In an air-driven rotary actuator, two of these pistons turn a pinion from opposite sides.

- Datum: mid-length, on the axis; + toward the end from which it is fitted.
- Bore 18 mm. Travel 13.3 mm each way from mid-stroke, where the datum is level with the pinion's axis.
- Pinion: module 1, 16 teeth, 20°, shifted +0.3, 12 mm wide, axis 15.2 mm away. At mid-stroke one of its teeth points at the datum.
- Stop screw, M8, meets the − end at −37.5; blow 1,000 N. At the + end, 37.7 is free. Beyond 35.2 at either end, only 15 mm across is free.
- Two guide rings, 15.8 mm inside, 3 mm wide; two lip seals for a 13 mm seat, 2.6 mm wide. Both must stay 10.5 mm from the pinion's axis.
- The + seal is held by a 1.5 mm washer and an 8 mm circlip.
- Magnet 8 × 6 × 4 mm at mid-length, opposite the teeth, clear of magnetic steel at its sides.
- The fitter must be able to turn the piston upright from the + end.
- Damp air, 1.0 MPa; 40,000 a year.

The air is damp and the teeth need hardening, so the piston is 420 stainless. It is turned from bar with all its grooves in one holding, which keeps seals and guides concentric. Flats, slots and teeth follow, and the teeth are induction-hardened.

The body is 17.4 mm across, 0.3 mm clear of the bore all round. Guide grooves start 24.5 mm from the middle and seal seats 29.5 mm, so at full travel both stay beyond 10.5 mm. The rack has 13 gaps, cut straight into the round.

The − end is a solid 10 mm nose that meets the screw. The other ends in an 8 mm stub for washer and circlip, so its seal needn't be stretched over a flange. A slot across the stub, parallel to the teeth's length, takes a straight driver. A 5 mm hole lightens this end.

The magnet sits in a slot only 0.5 mm deep, on a flat 32 mm long, so hardly any steel stands beside it to short its field.

CAD program (FreeCAD, mm):

```python
"""Rack piston."""

import math
import FreeCAD as App
import Part
from FreeCAD import Vector

EDGE = 0.3  # broken edge
BORE_Y = 15.2
MODULE = 1
TEETH = 16
PRESSURE_ANGLE = 20
SHIFT = 0.3
BACKLASH = 0.06
PITCH_R, PITCH = MODULE * TEETH / 2, math.pi * MODULE
PISTON_D, RACK_GAPS, RACK_HALF = 17.4, 13, 21.5
RACK_LINE = BORE_Y - PITCH_R - SHIFT * MODULE
WEAR_AT = 24.5
WEAR_W = 3
WEAR_SEAT_D = 15.8
WEAR_PLAY = 0.2
SEAL_AT = 29.5
SEAL_GROOVE_W = 3
SEAL_SEAT_D = 13
SEAL_END = SEAL_AT + SEAL_GROOVE_W
FLANGE_T, NOSE_D, NOSE_END = 2, 10, 37.5  # the end that strikes the stop bolt
STUB_D = 8
STUB_END = 37.2
KEEPER_T = 1.5
TIMING_SLOT_W, TIMING_SLOT_DEPTH = 1.5, 1.2  # along the teeth: a straight driver sets and holds the rack by it for meshing
CLIP_GROOVE_D = 7.6
CLIP_GROOVE_W = 0.9
HOLLOW_D, HOLLOW_DEPTH, HOLLOW_MOUTH = 5, 20, 5.8  # lightens the + end
MAGNET_L = 8
MAGNET_W = 6
MAGNET_SEAT = 4
GLUE_GAP = 0.2
BACK_FLAT, BACK_FLAT_L = 4.5, 32  # the magnet stands free on this flat, so that the steel doesn't short its field
MAGNET_SLOT = (MAGNET_L + MAGNET_W + GLUE_GAP, MAGNET_W + GLUE_GAP)


def face_xz(outline, y=0):
    """The face within (x, z) points."""
    points = [Vector(x, y, z) for x, z in outline]
    return Part.Face(Part.makePolygon(points + points[:1]))


def hole(d, depth, mouth=0, drill=None, point=118):
    """The room of a hole below z = 0: d to depth, a chamfered mouth, and beyond it the drill's (diameter, depth)."""
    r, end = (drill[0] / 2, drill[1]) if drill else (d / 2, depth)
    outline = [(0, 0), (d / 2 + mouth, 0), (d / 2, -mouth), (d / 2, -depth), (r, -depth), (r, -end), (0, -end - r / math.tan(math.radians(point / 2)))]
    return face_xz(dict.fromkeys(outline)).revolve(Vector(0, 0, 0), Vector(0, 0, 1), 360)


def piston_profile():
    """Radius and length from the + end to the nose, without grooves."""
    r, c = PISTON_D / 2, EDGE
    return [(STUB_D / 2 - c, STUB_END), (STUB_D / 2, STUB_END - c), (STUB_D / 2, SEAL_END), (SEAL_SEAT_D / 2 - c, SEAL_END), (SEAL_SEAT_D / 2, SEAL_END - c),
            (SEAL_SEAT_D / 2, SEAL_AT), (r - c, SEAL_AT), (r, SEAL_AT - c), (r, c - SEAL_END - FLANGE_T), (r - c, -SEAL_END - FLANGE_T),
            (NOSE_D / 2, -SEAL_END - FLANGE_T), (NOSE_D / 2, c - NOSE_END), (NOSE_D / 2 - c, -NOSE_END)]


def piston_grooves():
    """Lower end, width and diameter of the grooves for retaining ring, wear rings and the nose end's seal."""
    wide = WEAR_W + WEAR_PLAY
    return [(SEAL_END + KEEPER_T, CLIP_GROOVE_W, CLIP_GROOVE_D), (WEAR_AT, wide, WEAR_SEAT_D), (-WEAR_AT - wide, wide, WEAR_SEAT_D), (-SEAL_END, SEAL_GROOVE_W, SEAL_SEAT_D)]


slope, half = math.tan(math.radians(PRESSURE_ANGLE)), PITCH / 4 + BACKLASH / 2
piston = face_xz([(0, STUB_END), *piston_profile(), (0, -NOSE_END)]).revolve(Vector(0, 0, 0), Vector(0, 0, 1), 360)
for z, width, d in piston_grooves():
    ring = Part.makeCylinder(PISTON_D, width, Vector(0, 0, z)).cut(Part.makeCylinder(d / 2, width, Vector(0, 0, z)))
    piston = piston.cut(ring)

piston = piston.cut(hole(HOLLOW_D, HOLLOW_DEPTH).translated(Vector(0, 0, STUB_END)))
mouth_depth = HOLLOW_MOUTH / 2 / math.tan(math.radians(30))
piston = piston.cut(Part.makeCone(0, HOLLOW_MOUTH / 2, mouth_depth, Vector(0, 0, STUB_END - mouth_depth)))

# the rack's flat and its tooth gaps
root, tip = -1.25 * MODULE, MODULE
rack = [(RACK_LINE + tip, -RACK_HALF)]
for i in range(RACK_GAPS):
    z = (i - (RACK_GAPS - 1) / 2) * PITCH
    rack += [(RACK_LINE + tip, z - half - tip * slope), (RACK_LINE + root, z - half - root * slope),
             (RACK_LINE + root, z + half + root * slope), (RACK_LINE + tip, z + half + tip * slope)]
rack += [(RACK_LINE + tip, RACK_HALF), (RACK_LINE + tip + PISTON_D, RACK_HALF), (RACK_LINE + tip + PISTON_D, -RACK_HALF)]
piston = piston.cut(face_xz(rack, -PISTON_D).extrude(Vector(0, 2 * PISTON_D, 0)))

piston = piston.cut(Part.makeBox(PISTON_D, 2 * PISTON_D, BACK_FLAT_L, Vector(-BACK_FLAT - PISTON_D, -PISTON_D, -BACK_FLAT_L / 2)))

length, width = MAGNET_SLOT
r, straight = width / 2, (length - width) / 2
x = -MAGNET_SEAT
slot = Part.Wire([
    Part.LineSegment(Vector(x, r, -straight), Vector(x, r, straight)).toShape(),
    Part.Arc(Vector(x, r, straight), Vector(x, 0, straight + r), Vector(x, -r, straight)).toShape(),
    Part.LineSegment(Vector(x, -r, straight), Vector(x, -r, -straight)).toShape(),
    Part.Arc(Vector(x, -r, -straight), Vector(x, 0, -straight - r), Vector(x, r, -straight)).toShape(),
])
piston = piston.cut(Part.Face(slot).extrude(Vector(-PISTON_D, 0, 0)))

piston = piston.cut(Part.makeBox(TIMING_SLOT_W, PISTON_D, TIMING_SLOT_DEPTH, Vector(-TIMING_SLOT_W / 2, -PISTON_D / 2, STUB_END - TIMING_SLOT_DEPTH)))

result = piston.removeSplitter()
Part.show(result)
```
